The belt drive of a platform leg is open underneath and has to be closed against fingers and dust. 300 a year.

Datum: screw axis on the housing's flat underside; "out" is toward the motor.
- The underside is 124 mm wide and runs from 190 mm out to 52 mm in, with 3 mm corners. Its opening is 76 mm wide, from 156 mm out to 40 mm in.
- On each side a pad, 60 mm long and 24 mm wide, centred on the datum, stands 16 mm down from that face. A 25 mm bore for the hinge stub runs across through wall and pad into the opening, its axis 6.3 mm above the face; the stub fills only the outer 10 mm of it.
- M4 threads, 9 mm deep, lie at ±50 mm across: 175 and 70 mm out, and 44 mm in.
- The motor's shaft turns 2 mm above the face.
- The base plate is 27 mm below the face. The piece must come off for belt changes with the leg in place.
- No load but handling.

Nothing loads this piece, but a turning shaft end is only 2 mm away, so it must stay flat when somebody pushes on it. A 3 mm sheet of 5052 is stiff enough over the 76 mm opening and needs no beads or bent edges. It is a flat laser cutting, which suits 300 a year and needs no tool.

The outline follows the housing, so no edge stands out. Two notches go round the hinge pads with 0.5 mm of gap on each side: 61 mm long and 24.5 mm deep. That leaves a 75 mm bridge between them, which drops straight down past the pads.

A flat sheet alone does not keep dust out. Beside each pad it leaves a slit of 0.5 x 61 mm into the belt's space, and the stub's bore, which reaches 3.2 mm below the cover, leaves a way round the bridge's edge, 17 mm wide. The housing's designer is therefore asked for two things of soft closed-cell foam rubber on each side. A plug, 27 mm in diameter and 14 mm long, is glued into the part of the bore that the stub leaves free, flush with the opening's wall. A self-adhesive strip, 8 mm high, 5 mm thick and 65 mm long, goes on that wall above the slit, 2 mm past both its ends, and hangs 2 mm below the housing's underside. The bridge reaches 4.5 mm under the strip and squeezes it by those 2 mm, which closes the slit from above. It is stuck on once the bearing block's screws are in, because their heads go up through the opening only 1.5 mm from that wall. On the cover itself the strip would catch on the pad on its way up. Plugs and strips stay in the housing, so a belt change leaves nothing to stick on in the 24 mm above the base. The housing's drawing has neither yet, and until both are in, the cover does not keep dust out.

Six 4.5 mm holes match the threads with 0.5 mm of play. They are plain, without countersinks: hexagon heads can then be turned with a flat spanner from the side, in the 24 mm left above the base.

The part in FreeCAD (millimetres):

```python
"""Belt cover. z = 0 is its lower face, 3 mm below the datum; -y points out, to the motor."""

import FreeCAD as App
import Part
from FreeCAD import Vector

CLEAR = {4: 4.5, 5: 5.5, 6: 6.6, 8: 9}
HOUSING_W, HOUSING_OUT, HOUSING_IN, HOUSING_CORNER = 124, 190, 52, 3
PAD_L = 60
POCKET_W = 76
WALL_X = 50  # screws stand in the middle of the side walls
COVER_T, COVER_GAP = 3, 0.5
COVER_SCREWS = [(s * WALL_X, y) for s in (-1, 1) for y in (-175, -70, 44)]

cover = Part.makeBox(HOUSING_W, HOUSING_OUT + HOUSING_IN, COVER_T, Vector(-HOUSING_W / 2, -HOUSING_OUT, 0))
corners = [e for e in cover.Edges if abs(e.CenterOfMass.z - COVER_T / 2) < 1e-6]
cover = cover.makeFillet(HOUSING_CORNER, corners)

# notches round the hinge pads; the slits stay open until the housing has its foam strips
notch_w = HOUSING_W - POCKET_W + 2 * COVER_GAP
notch_l = PAD_L + 2 * COVER_GAP
cuts = [
    Part.makeBox(notch_w, notch_l, COVER_T, Vector(x - notch_w / 2, -notch_l / 2, 0))
    for x in (-HOUSING_W / 2, HOUSING_W / 2)
]
cuts += [Part.makeCylinder(CLEAR[4] / 2, COVER_T, Vector(x, y, 0)) for x, y in COVER_SCREWS]

result = cover.cut(cuts)
Part.show(result)
```
